A palletizing robot stands on a four-legged steel frame. Each leg needs stiffening where it meets its foot plate, on its two outward faces.

- Leg: square tube, 80 mm, wall 6 mm, upright on the plate, with a fillet weld all round its foot.
- Foot plate: 20 mm thick. It reaches 130 mm beyond each outward face of the leg.
- Anchors: three M20. Measured from the leg's axis along the two outward directions, they stand at (135, 135), (135, -75) and (-75, 135) mm. A spanner must reach them.
- Load: the robot's peak turning torque pushes each leg sideways with 4.1 kN along each face, 390 mm above the plate. That makes 1.6 kN m at the foot, in both directions.
- Hands and boots pass close by.
- Indoors, with cement dust and damp; painted together with the frame.
- 3,200 a year.

The foot plate sticks out 130 mm past the leg, and its anchors pull on that overhang. Without support the plate would flex at the leg's face. An upright rib in the middle of each outward face ties the two together.

I cut it from 12 mm S235 plate by laser and weld it to both; mild steel welds without preheating. It is 115 mm wide, which leaves 15 mm of plate in front of it for the weld, and 380 mm high. Over that height the 1.6 kN m becomes a push of only 1.6 / 0.38 = 4.2 kN.

The outer edge rises straight for 200 mm and then slopes in to a 25 mm nose, so the weld doesn't end on a feather edge. The nearest anchors stand 69 mm from the rib's side, clear for a spanner. The outlines of both faces get a 0.4 mm chamfer for hands and paint.

The inner bottom corner is cut off at 45 degrees, 10 mm along each edge. A square corner would run into the weld round the leg's foot, a bead of about 6 mm, and the rib wouldn't seat. The cut clears that bead by about 3 mm, and the rib's own welds close the gap.

CAD program (FreeCAD, mm):

```python
"""Gusset, drawn lying flat: X runs outward from the leg's face, Y up from the foot plate, Z through the thickness."""

import FreeCAD as App
import Part
from FreeCAD import Vector

EDGE_BREAK = 0.4  # cut edges that a hand meets are chamfered
WELD_ROOM = 10  # the inner bottom corner is cut off by this much, to clear the weld round the leg's foot
width, height, knee, thickness = 115, 380, 200, 12

points = [(WELD_ROOM, 0), (width, 0), (width, knee), (25, height), (0, height), (0, WELD_ROOM)]
outline = Part.makePolygon([Vector(x, y, 0) for x, y in points + points[:1]])
gusset = Part.Face(outline).extrude(Vector(0, 0, thickness))

face_edges = [e for e in gusset.Edges
              if abs(e.CenterOfMass.z) < 0.01 or abs(e.CenterOfMass.z - thickness) < 0.01]
gusset = gusset.makeChamfer(EDGE_BREAK, face_edges)

result = gusset
Part.show(result)
```
